- Carries a light-measuring unit that users lift straight off a flat deck. No light may enter beneath.
- Datum: deck top, optical axis; (x right, y back), mm.
- Deck: M4 studs at (−62, −33), (−62, 50), (37, 30.5).
- Lens cell below, centred in the deck's port: stub 15.95 across, 4 high. Its two M3 screws, at (9, 7) and (−9, −7), rise into the mirror block above.
- Wheel housing: foot x −31 to 17, y 38 to 61; M3 threads at (−25.7, 43), (12.3, 43).
- Head guide: M3 threads at (37.7, 20.1), (41.1, 11.7). Under it two 1.6 mm tips pass, 42° off upright, bearing 22° from x and splayed 3.5° to either side; at deck level they are 22.4 from the axis and 4.1 apart.
- Splash shield: its channel lies on the plate, x 14 to 32, y −40 to −4.
- Circuit boards: x −96 to −28, y −27 to 37; M3 screws at x −69.5 and −32.5, y −18.5 and 28.5.
- Room: y −43 to 62.5; a 92 mm disc at (94.5, 20); a bottle shelf 25 up, beyond x 39.5 and below y −28; a pump's hose fitting 106 up, over x 42 to 52 and y 51 to 61.
- Wiped with ethanol; 300 yearly.

This plate ties mirror, wheel housing, head guide and boards together so that they come off as one. It is milled from 6061-T6, 6 mm thick, and anodised black.

The underside must lie flat on the deck, or light creeps in. The screws for housing and guide therefore come from below in countersinks, which take 3.4 of the 6 mm. The boards' screws come from above into M3 threads.

A 16 mm hole fits the lens cell's stub, and the cell centres the unit in the deck. The stud holes need not locate it, so they are 4.5 mm and drop easily over M4 studs. The mirror block's screws pass through 3.6 mm holes.

The dosing tips slope outward as they rise, so their 10.5 mm hole is centred 25.1 mm from the axis, where they are at half the plate's thickness. The head guide covers it against light.

The outline is 145 × 101 mm. Its right edge, at x 47, clears the disc by 1.5 mm. The front right corner is cut off at a slant, because a square one would sit under the bottle shelf and stop the unit from lifting. The back right corner does lie under a hose fitting, and would strike it after 100 mm of straight lift. So the plate as drawn misses the straight lift. That corner must be notched back to x 40 and y 49, which clears the fitting by 2 mm and meets no hole or seat. Until then the unit has to be raised 60 mm, drawn 50 mm forward and then lifted out.

The part in build123d (millimetres):

```python
"""Optics base."""

import math
from build123d import *

UP = (0, 0, 1)
DOWN = (0, 0, -1)
FRONT = (0, -1, 0)
RIGHT = (1, 0, 0)
SIDES = (-1, 1)
CUT = Mode.SUBTRACT
CLEAR = {2.5: 2.9, 3: 3.4, 4: 4.5, 6: 6.6}


def at(x, y, z, way=UP, across=None):
    """A place whose z axis points the given way: for a screw, the way its head looks."""
    return Location(Plane((x, y, z), x_dir=across, z_dir=way))


def grid(dx, dy, z=0):
    return [Pos(sx * dx / 2, sy * dy / 2, z) for sx in SIDES for sy in SIDES]


def ring(radius, angles, z=0):
    return [Rot(0, 0, a) * Pos(radius, 0, z) for a in angles]


def within(frames, places):
    return [f * p for f in frames for p in places]


HERE = [Pos(0, 0, 0)]
DECK_Z = 190
SBS_H = 14.35
NEST_Z = 150
WELL_Z = NEST_Z + SBS_H - DECK_Z
BASE_T, BASE_LEFT, BASE_FRONT, BASE_BACK = 6, -98, -40, 61
STUDS = [Pos(-62, -33, 0), Pos(-62, 50, 0), Pos(37, 30.5, 0)]
CELL_T = 5
STUB_D = 16
CELL_SCREWS = [at(s * 9, s * 7, -CELL_T, DOWN) for s in SIDES]
HOUSING_FOOT = 40
WHEEL_PLATE_T = 6
PLACE_R, LIGHT_ANGLE, INDEX_R = 26, 285, 29
LIGHT, HATCH, INDEX = (Pos(ring(r, [LIGHT_ANGLE + a])[0].position) for r, a in ((PLACE_R, 0), (PLACE_R, -120), (INDEX_R, 150)))
WHEEL = at(-LIGHT.position.X, BASE_BACK - WHEEL_PLATE_T, BASE_T + HOUSING_FOOT, FRONT, RIGHT)
FOOT_SCREWS = [at(s * 19, -HOUSING_FOOT - BASE_T, 12, FRONT) for s in SIDES]
LINK_SIZE = (68, 64)
LINK_LIFT = 6
AMP_SIZE = (46, 56)
LINK_BOARD = Pos(-62, 5, BASE_T + LINK_LIFT)
AMP_PLACE = Pos((LINK_SIZE[0] - AMP_SIZE[0]) / 2, 0, 0)
AMP_HOLES = grid(37, 47)
LINK_HOLES = within([AMP_PLACE], AMP_HOLES)
SHIELD_X = 31
BEARING = 22
SLANT = 42
GUIDE, AIM = Rot(0, 0, BEARING), Pos(0, 0, WELL_Z + 0.8) * Rot(0, SLANT, 0)
TIP_WAY = 10.5
GUIDE_SCREWS = [at(42.5, s * 4.5, 0, DOWN) for s in SIDES]


def rod(places, d, low, high, mode=Mode.ADD):
    with Locations(*[p * Pos(0, 0, (low + high) / 2) for p in places]):
        Cylinder(d / 2, high - low, mode=mode)


def drill(places, d, depth):
    rod(places, d, -depth, 0, CUT)


def countersink(places, d, depth):
    """For ISO 10642 heads."""
    drill(places, CLEAR[d], depth)
    with Locations(*places):
        Cone(0, 1.13 * d, 1.13 * d, align=(Align.CENTER, Align.CENTER, Align.MAX), mode=CUT)


def tip_way(z):
    """Where the tips of the two heads cross a level."""
    return GUIDE * Pos((z - AIM.position.Z) * math.tan(math.radians(SLANT)), 0, 0)


with BuildPart() as base:
    with BuildSketch() as plan:
        Polygon((BASE_LEFT, BASE_FRONT), (SHIELD_X + 3, BASE_FRONT), (47, 4), (47, BASE_BACK), (BASE_LEFT, BASE_BACK), align=None)
        fillet(plan.vertices(), 3)
    extrude(amount=BASE_T)
    rod(HERE, STUB_D, 0, BASE_T, CUT)
    rod([tip_way(BASE_T / 2)], TIP_WAY, 0, BASE_T, CUT)
    rod(STUDS, CLEAR[4], 0, BASE_T, CUT)
    drill(CELL_SCREWS, 3.6, CELL_T + BASE_T)
    countersink(within([WHEEL], FOOT_SCREWS) + within([GUIDE], GUIDE_SCREWS), 3, BASE_T)
    drill(within([LINK_BOARD], LINK_HOLES), 3, LINK_LIFT + BASE_T)

result = base.part
```
